Gripped objects press on this cover, the front part of a prosthetic hand's palm, with some 50 N from four fingertips. With x forward from the wrist joint, y to the thumb and z out of the back, it hangs under an aluminium frame whose underside is z = -3, with M2.5 threads at (47, ±19.5); pairs of M2 cap screws, 5.4 mm apart in y, hold the fingers at x, y = 59.5, 29.25; 63.5, 9.75; 61.5, -9.75 and 60.5, -29.25, must be reachable with the cover on, and the little finger's heads stand 2 mm below the frame. A back shell begins 0.2 mm above a plane that rises forward at 10.5° from the wrist joint's centre, and has a rebate 0.9 mm under its skin, 1.4 mm up from that plane, for this part's lip; the fingers' gear cases, 13.2 mm wide at the foot, pass through this part's front. A heel cover adjoins at x = 40 and has a slot from y = 7.3 to 23.6, open upward from z = -17.7, for this part to fill; there the thumb swings on a 7 mm spigot along x at y = 14, z = -17.5, a 3 mm pin along x at y = 14, z = -9.7 reaches x = 34.8, a 1 mm rubber pad is stuck over the finger screws, and 150 are made a year.

At 150 a year the cover is sintered in PA12 and dyed, which gives the curved skin, the tongue and the inner posts in one piece without a mould.

The palm is a flat at z = -6.5, so the rubber pad sticks down evenly. Its floor is 1.8 mm thick. Two 7 mm posts reach up to the frame at the M2.5 threads, and the countersunk heads are sunk 0.1 mm into the flat.

Eight round wells, 6.4 mm across with 4.4 mm holes, line up with the finger screws. A key passes through them, and the little finger's heads have room inside. The wells end 0.3 mm short of the frame: a hard grip bends the floor that far, then the load goes straight into aluminium.

A tongue runs back into the heel cover's slot with a 0.2 mm gap. It is slotted 3.6 mm wide, 0.3 mm clear on each side of the pin, and its lower end has a half-round 7.6 mm across, 0.3 mm clear of the spigot. A step 0.5 mm deep marks the seams in the curved skin, so small differences in height don't show there. Across the flat, the seam with the heel cover has no step, and a difference in height can be seen and felt.

The model, in build123d:

```python
"""Palm cover."""

import math
from bisect import bisect
from functools import cache
from itertools import accumulate
from build123d import *

CLEAR = {1.6: 1.7, 2: 2.2, 2.5: 2.7, 3: 3.2, 4: 4.3}
SUNK_HEAD = 2.24  # ISO 10642, times the thread
CASE_HALF = 5.4
FINGER_PITCH = 19.5
KNUCKLES = [(x, (1.5 - k) * FINGER_PITCH, z) for k, (x, z) in enumerate(((81.5, 21), (85.5, 25), (83.5, 23), (82.5, 19.5)))]
KNUCKLE_TIERS = ((11.3, 2), (10.2, 3.7), (9.2, CASE_HALF))
FOOT_LOW = -19.5
FOOT_SCREW = (-22, 2.7)
FOOT_HALF = 6.6
FOOT_SINK_D = 4.2
LINK_T = 1.2
LINK_GAP = 0.2
JOGGLE = 3.4
LINK_Y = tuple(CASE_HALF + LINK_GAP + LINK_T / 2 - step for step in (0, JOGGLE))  # mid-plane at the knuckle and at the middle joint
PLATE_T = 1
PLATE_Y = tuple(y + LINK_T / 2 + LINK_GAP + PLATE_T / 2 for y in LINK_Y)
THUMB_AT = (44, 14, -36.5)
SWING_ARM = 19
SWING_Y, SWING_Z = THUMB_AT[1], THUMB_AT[2] + SWING_ARM
FORK_HALF = 6.1
SWING_PIN_R = 7.8
HORN_TOP = 9
SPIGOT_D = 7
PALM = ((0, -28, 28, -28, 28, 2, 2, -1.5), (8, -28.7, 29.5, -28.8, 28, 2.1, 2.1, -0.5), (18, -31.5, 38, -32.5, 28.2, 2.45, 2.05, 1),
        (28, -35, 43.5, -33, 29, 2.65, 1.65, 3), (40, -38, 44, -28, 30.2, 2.7, 1.75, 5.5), (52, -39.8, 43, -19, 31.5, 2.75, 2.4, 8),
        (65, -40.8, 42.3, -14, 33, 2.8, 3.1, 10), (79, -40.3, 42, -12.5, 33.3, 2.7, 3.4, 12))
SHELL_WALL, SEAM_ANGLE, SEAM_GAP, CROSS_SEAM, FRONT_ROUND, RIM_CHAMFER = 2, 10.5, 0.2, 40, 1.5, 0.8
SEAM_GROOVE = 0.5  # width and depth of the step that marks the seams in the curved skin
LIP, LIP_H, LIP_SPAN = (0.9, 1.1), 1.2, (30, 66)  # rebate and tongue under the skin
PALM_FLAT, HEEL, HEEL_WALL = -6.5, ((23, 17.5), (33, 7.5)), 1.8  # the heel's face: x, distance from the swing axis
FRONT_Y = (-50, -39, -28, -18, -9, 0, 8, 15, 22, 29, 37, 43, 50)
FRONT = {-40: (70.5,) * 13,  # the shells' front: at each height, x for each of FRONT_Y
         3: (70.5,) * 13,
         15: (72, 71.5, 71.5, 71.5, 72, 73, 73, 73, 71, 70, 70.5, 77, 82),
         24: (71, 70.5, 70, 69.5, 69, 72.5, 73, 72.5, 69.5, 68, 69.5, 73.5, 77),
         30: (69, 69, 68.5, 67.5, 66.5, 72, 72.5, 72, 67.5, 65, 66, 68, 70),
         36: (63, 63, 63, 63, 62.5, 68.5, 69, 68.5, 62, 58, 58.5, 59, 59)}
KNUCKLE_WINDOW, BAFFLE = (8.5, 6.2, 8), (-18.2, -17)  # half width, top, radius; the wall behind it, from the knuckle
RIM_X, RIM_ANGLES, RIM_SEAT = 6, (0, 72, -72, 120, -120), 27.7
PALM_SCREWS = ((47, 19.5), (47, -19.5))
FRAME_Z = -3
FOOT_FLOOR = 3
WELL_R = 3.2
PLATFORM_D = 51
PLATFORM_H = 9
STOP_PIN_D = 3
X, Y, Z = Vector(1, 0, 0), Vector(0, 1, 0), Vector(0, 0, 1)
CUT, KEEP = Mode.SUBTRACT, Mode.INTERSECT


def toward(r, angle):
    return r * math.cos(math.radians(angle)), r * math.sin(math.radians(angle))


def round_wrist(x, r, angle):
    return Vector(x, *toward(r, angle)[::-1])


def facing(at, way, x_dir=None):
    return Location(Plane(at, x_dir=x_dir, z_dir=way))


def outline(*corners):
    """A polygon; a corner's third number is its radius."""
    with BuildSketch() as flat:
        points = [c[:2] for c in corners]
        area = sum(a[0] * b[1] - a[1] * b[0] for a, b in zip(points, points[1:] + points[:1]))
        Polygon(*points[::1 if area > 0 else -1], align=None)
        for c in corners:
            if len(c) > 2 and c[2]:
                fillet(flat.vertices().sort_by_distance((*c[:2], 0))[0], c[2])
    return flat.sketch


def window(x0, x1, y0, y1, r=0):
    return outline((x0, y0, r), (x1, y0, r), (x1, y1, r), (x0, y1, r))


def discs(r, *centres):
    with BuildSketch() as flat:
        with Locations(*(centres or [(0, 0)])):
            Circle(r)
    return flat.sketch


def block(x0, x1, y0, y1, z0, z1):
    return Solid.make_box(x1 - x0, abs(y1 - y0), z1 - z0, Plane((x0, min(y0, y1), z0)))


def across(sketch, y0, y1, mode=Mode.ADD):
    """Extrudes a side view (x, z) from y0 to y1."""
    extrude(Plane.XZ.offset(-y0) * sketch, amount=abs(y1 - y0), dir=Y * math.copysign(1, y1 - y0), mode=mode)


def upward(sketch, z0, z1, mode=Mode.ADD, at=Location()):
    extrude(at * Pos(0, 0, z0) * sketch, amount=z1 - z0, dir=Plane(at).z_dir, mode=mode)


def turned(*corners, mode=Mode.ADD, at=Location()):
    """Revolves corners (radius, z) about the z axis of at."""
    revolve(at * (Plane.XZ * outline(*corners)), Axis(at.position, Plane(at).z_dir), mode=mode)


def drilled(at, way, d, depth, mode=CUT):
    add(Solid.make_cylinder(d / 2, depth, Plane(at, z_dir=way)), mode=mode)


def countersunk(at, d, depth, above=2):
    """The hole for a countersunk screw placed at at."""
    head, hole = SUNK_HEAD * d / 2, CLEAR[d] / 2
    turned((0, above), (head, above), (head, 0), (hole, hole - head), (hole, -depth), (0, -depth), mode=CUT, at=at)


ALONG_X = Rot(0, 90, 0)


def section(x, y0, y1, z0, z1, above, below, mid):
    """A full oval across X, widest at height mid; above and below: 2 an ellipse, 4 nearly square."""
    y, half, edges = (y0 + y1) / 2, (y1 - y0) / 2, []
    for high, power in ((z1 - mid, above), (z0 - mid, below)):
        turns = [k * math.pi / 400 for k in range(401)]
        rise = [abs(math.sin(t)) ** (2 / power) if 0 < k < 400 else 0 for k, t in enumerate(turns)]
        fine = [Vector(x, y + half * math.copysign(abs(math.cos(t)) ** (2 / power), math.cos(t)), mid + high * r) for t, r in zip(turns, rise)]
        run = [0, *accumulate((b - a).length for a, b in zip(fine, fine[1:]))]
        spots = [(bisect(run, s := run[-1] * k / 12) - 1, s) for k in range(1, 12)]
        points = [fine[0], *(fine[i] + (fine[i + 1] - fine[i]) * ((s - run[i]) / (run[i + 1] - run[i])) for i, s in spots), fine[-1]]
        ways = [Vector(0, 0, way * high).normalized() * (run[-1] / 12) for way in (1, -1)]
        edges.append(Edge.make_spline(points, ways, parameters=list(range(13)), scale=False))
    return Wire(edges)


def domed(row, depth):
    """Rows that close a body's end over depth."""
    x, y0, y1, z0, z1, above, below, mid = row
    y = (y0 + y1) / 2
    return [(x + depth * (1 - math.sqrt(1 - f * f)), y + (y0 - y) * f, y + (y1 - y) * f, mid + (z0 - mid) * f, mid + (z1 - mid) * f, above, below, mid)
            for f in (0.12, 0.2, 0.3, 0.4, 0.5, 0.6, 0.7, 0.8, 0.87, 0.93, 0.97, 0.99, 1)]


def even(rows, count):
    """Rows at even steps, on curves through the given ones that never overshoot."""
    steps = [math.hypot(b[0] - a[0], max(abs(v - u) for u, v in zip(a[1:5], b[1:5]))) for a, b in zip(rows, rows[1:])]
    rates = [[(v - u) / h for u, v in zip(a, b)] for a, b, h in zip(rows, rows[1:], steps)]
    slopes = [rates[0], *([2 * p * q / (p + q) if p * q > 0 else 0 for p, q in zip(a, b)] for a, b in zip(rates, rates[1:])), rates[-1]]
    out = []
    for i in range(count):
        s, k = i * sum(steps) / (count - 1), 0
        while k < len(steps) - 1 and s > steps[k]:
            s, k = s - steps[k], k + 1
        t, h = s / steps[k], steps[k]
        out.append([(1 + 2 * t) * (1 - t) ** 2 * a + t * (1 - t) ** 2 * h * p + t * t * (3 - 2 * t) * b + t * t * (t - 1) * h * q
                    for a, b, p, q in zip(rows[k], rows[k + 1], slopes[k], slopes[k + 1])])
    return out


@cache
def body(rows, wall=0.0, start=0.0, end=0.0, count=24):
    """A smooth solid along X through rows, or with wall the room inside it; start and end: depth of a dome there."""
    if wall:
        near = [(rows[max(k - 1, 0)], rows[min(k + 1, len(rows) - 1)]) for k in range(len(rows))]
        rows = [(r[0], *(r[i] + wall * math.hypot(1, (b[i] - a[i]) / (b[0] - a[0])) * (1 if i % 2 else -1) for i in range(1, 5)), *r[5:]) for r, (a, b) in zip(rows, near)]
    first = domed((rows[0][0] + wall, *rows[0][1:]), start - wall) if start else [rows[0]]
    last = domed((rows[-1][0] - wall, *rows[-1][1:]), wall - end)[::-1] if end else [rows[-1]]
    return Solid.make_loft([section(*r) for r in even([*first, *rows[1:-1], *last], count)])


FOOT_SCREWS = [(x + FOOT_SCREW[0], y + side * FOOT_SCREW[1], z + FOOT_LOW - FOOT_FLOOR) for x, y, z in KNUCKLES for side in (1, -1)]


def front_limit(wall):
    """All that lies ahead of the shells' waved front."""
    wires = []
    for z, *row in even([(z, *row) for z, row in FRONT.items()], 24):
        edge = [Vector(x - wall, y, z) for x, y in zip(row, FRONT_Y)]
        rest = [edge[-1], Vector(95, FRONT_Y[-1], z), Vector(95, FRONT_Y[0], z), edge[0]]
        wires.append(Wire([Edge.make_spline(edge, parameters=list(FRONT_Y)), *(Edge.make_line(p, q) for p, q in zip(rest, rest[1:]))]))
    return Solid.make_loft(wires)


def palm_hollow(wall):
    """The hollow of the hand: a flat palm, and the heel's face, which is a cone about the swing axis."""
    (back, wide), (front, narrow) = HEEL
    with BuildPart() as hollow:
        add(block(back - wall, 90, -60, 60, -50, PALM_FLAT + wall))
        loft([Plane.YZ.offset(x - wall) * outline((-70, SWING_Z - r), (SWING_Y + r, SWING_Z - r, r), (SWING_Y + r, 10), (-70, 10))
              for x, r in ((back - 1, wide + 1 - 0.4 * wall), (front, narrow - 0.4 * wall))], mode=CUT)
    return hollow.part


SEAM = Rot(0, -SEAM_ANGLE, 0)


@cache
def shell():
    """The palm's whole skin, before it is parted into three."""
    half, top, corner = KNUCKLE_WINDOW
    with BuildPart() as room:
        add(body(PALM, SHELL_WALL))
        add(block(PLATFORM_H + 0.3, 90, -60, 60, -50, 50), mode=KEEP)
        add(front_limit(HEEL_WALL), mode=CUT)
        add(palm_hollow(HEEL_WALL), mode=CUT)
        for x, y, z in KNUCKLES:
            add(block(x + BAFFLE[0], x + BAFFLE[1], y - half, y + half, z - 4, 40), mode=CUT)
    with BuildPart() as skin:
        add(body(PALM))
        add(front_limit(0), mode=CUT)
        fillet(skin.faces().sort_by(Axis.X)[-1].edges(), FRONT_ROUND)
        r = PALM[0][2]
        turned((r - RIM_CHAMFER - 1, -1), (r + 3, -1), (r + 3, RIM_CHAMFER + 3), mode=CUT, at=ALONG_X)
        add(palm_hollow(0), mode=CUT)
        add(room.part, mode=CUT)
        drilled((-1, 0, 0), X, PLATFORM_D + 0.2, PLATFORM_H + 1.3)
        for x, y, z in KNUCKLES:
            at = Pos(x, z)
            across(at * discs(KNUCKLE_TIERS[1][0] + 0.5), y - half, y + half, CUT)
            across(at * discs(KNUCKLE_TIERS[0][0] + 0.9), y - 3.3, y + 3.3, CUT)
            across(at * window(-18, 0, FOOT_LOW - 0.3, -4), y - FOOT_HALF - 0.3, y + FOOT_HALF + 0.3, CUT)
            extrude(Plane.YZ.offset(x) * Pos(y, z) * outline((-half, -15), (half, -15), (half, top, corner), (-half, top, corner)), amount=BAFFLE[1] + 0.1, mode=CUT)
            for side in (1, -1):  # the fingers' side plates swing in here
                across(at * outline((0, -4), (0, top), (BAFFLE[1] + 0.1, top, 3.4), (BAFFLE[1] + 0.1, -4)), y + side * (PLATE_Y[0] - PLATE_T), y + side * half, CUT)
        for angle in RIM_ANGLES:
            drilled(round_wrist(RIM_X, 20, angle), round_wrist(0, 1, angle), CLEAR[2.5], 12)
            drilled(round_wrist(RIM_X, RIM_SEAT, angle), round_wrist(0, 1, angle), 5.2, 5)
        drilled((HEEL[1][0] - 3, SWING_Y, SWING_Z), X, SPIGOT_D + 0.6, 4)
    return skin.part


def palm_side(gap):
    """What the palm cover takes of the lower skin: all ahead of the cross seam, and a tongue down to the swing axis."""
    with BuildPart() as zone:
        add(block(CROSS_SEAM - gap, 100, -60, 60, -50, 50))
        add(block(HEEL[1][0] - 5, 50, SWING_Y - FORK_HALF - 0.4 - gap, SWING_Y + HORN_TOP + 0.4 + gap, SWING_Z - gap, 0))  # as wide as the thumb's fork and its stop, which the heel cover's slot passes as it goes on
    return zone.part


@cache
def lower_shell():
    with BuildPart() as tongue:
        add(SEAM * block(*LIP_SPAN, -60, 60, -1, LIP_H))
        add(body(PALM, LIP[1]), mode=KEEP)
        add(SEAM * block(-20, 100, -60, 60, -60, 0))
    with BuildPart() as grooves:
        add(SEAM * block(-20, 100, -60, 60, -SEAM_GROOVE, 1))
        add(block(CROSS_SEAM - SEAM_GAP / 2, CROSS_SEAM + SEAM_GROOVE, -60, 60, -50, 50))
        add(body(PALM, SEAM_GROOVE), mode=CUT)
    with BuildPart() as lower:
        add(shell())
        add(tongue.part, mode=KEEP)
        add(grooves.part, mode=CUT)
    return lower.part


with BuildPart() as palm:
    add(lower_shell())
    add(palm_side(0), mode=KEEP)
    upward(discs(3.5, *PALM_SCREWS), PALM_FLAT + 1, FRAME_Z)
    for x, y in PALM_SCREWS:
        countersunk(facing((x, y, PALM_FLAT + 0.1), -Z), 2.5, 6)
    half = STOP_PIN_D / 2 + 0.3
    extrude(Plane.YZ * Pos(SWING_Y, SWING_Z) * window(-half, half, 0, SWING_PIN_R + half, half - 0.1), amount=CROSS_SEAM - 4, mode=CUT)  # the swing's stop pin
    wells = [at[:2] for at in FOOT_SCREWS]  # a finger is unscrewed through these, with cover and thumb in place
    upward(discs(WELL_R, *wells), PALM_FLAT + 1, FRAME_Z - 0.3)
    upward(discs(FOOT_SINK_D / 2 + 0.1, *wells), PALM_FLAT, FRAME_Z, CUT)

result = palm.part
```
